Twelve times a year we need the front support of a mushroom infeed, which hangs beside a 50 mm high frame rail. From the rail's inner face and underside as zero, the support ends at a 46 mm square pad, centred 132 mm out and 65 mm up, and must pass below a fixed plate that stands 15 to 25 mm out with its lower edge at 44 mm. It carries up to 150 N at the infeed's centre, 180 mm out, in a room that is rinsed every day.

The support has to leave the rail low, pass the fixed plate, and then climb to the pad. A flat web does this without a fold, so I laser cut it from 6 mm stainless 304 and weld both ends.

At the rail it is 38 mm high, from 3 to 41 mm. That starts above the tube's rounded corner and leaves 3 mm under the fixed plate. At the pad it is 40 mm high and leaves 3 mm of pad for weld above and below.

The neck, 75 mm out, is about 21 mm deep. There the load gives 150 x 105 = 15.8 N m, and 15,800 / 441 = 36 MPa, well under the 210 MPa yield.

The part in FreeCAD (millimetres):

```python
"""Front infeed bearer, drawn where it sits in the machine: the rail's inner face is y = -390 and its underside z = 1040; out is +Y, up is +Z."""

import FreeCAD as App
import Part
from FreeCAD import Vector

LUG = 6  # welded lugs and caps
PLATE = 10  # aluminium plates and bars


def prism(lo, hi, outline):
    """A (y, z) outline, extruded along x."""
    points = [Vector(lo, y, z) for y, z in outline]
    face = Part.Face(Part.makePolygon(points + points[:1]))
    return face.extrude(Vector(hi - lo, 0, 0))


HALF_WIDTH = 440
TUBE = 50
CORNER = 3
HALF = TUBE / 2
INNER_Y = HALF_WIDTH - TUBE
TOP_Z = 1065
RAIL_TOP = TOP_Z + HALF
FLAT_BELT_T = 2
SIDE_PLATE_Z = (RAIL_TOP - LUG, 1220)
FEED_Y = -210
FEED_SLOPE = 5
FEED = App.Placement(Vector(280, FEED_Y, 1172), App.Rotation(Vector(0, 1, 0), FEED_SLOPE))
FEED_INNER, STRIP_T = 32, 8
FEED_OUTER = FEED_INNER + PLATE
FEED_BAR_Z = (-66, -FLAT_BELT_T - STRIP_T)
FEED_BEARER_X = (330, 700)


def on_feed_bar(side, x, out, z):
    """A place on the outer face of an infeed bar."""
    return FEED.multVec(Vector(x, side * (FEED_OUTER + out), z))


def bearer(x):
    """A web from the near top rail to a pad on the near bar; it passes under the fixed side plate."""
    pad = on_feed_bar(-1, x, LUG, sum(FEED_BAR_Z) / 2)
    under = (TOP_Z - HALF + CORNER, SIDE_PLATE_Z[0] - 3)
    top, bottom = pad.z + 20, pad.z - 20
    return prism(pad.x - LUG / 2, pad.x + LUG / 2, [
        (-INNER_Y, under[0]),
        (-345, under[0]),
        (pad.y, bottom),
        (pad.y, top),
        (-315, under[1]),
        (-INNER_Y, under[1]),
    ])


result = bearer(FEED_BEARER_X[0])
Part.show(result)
```
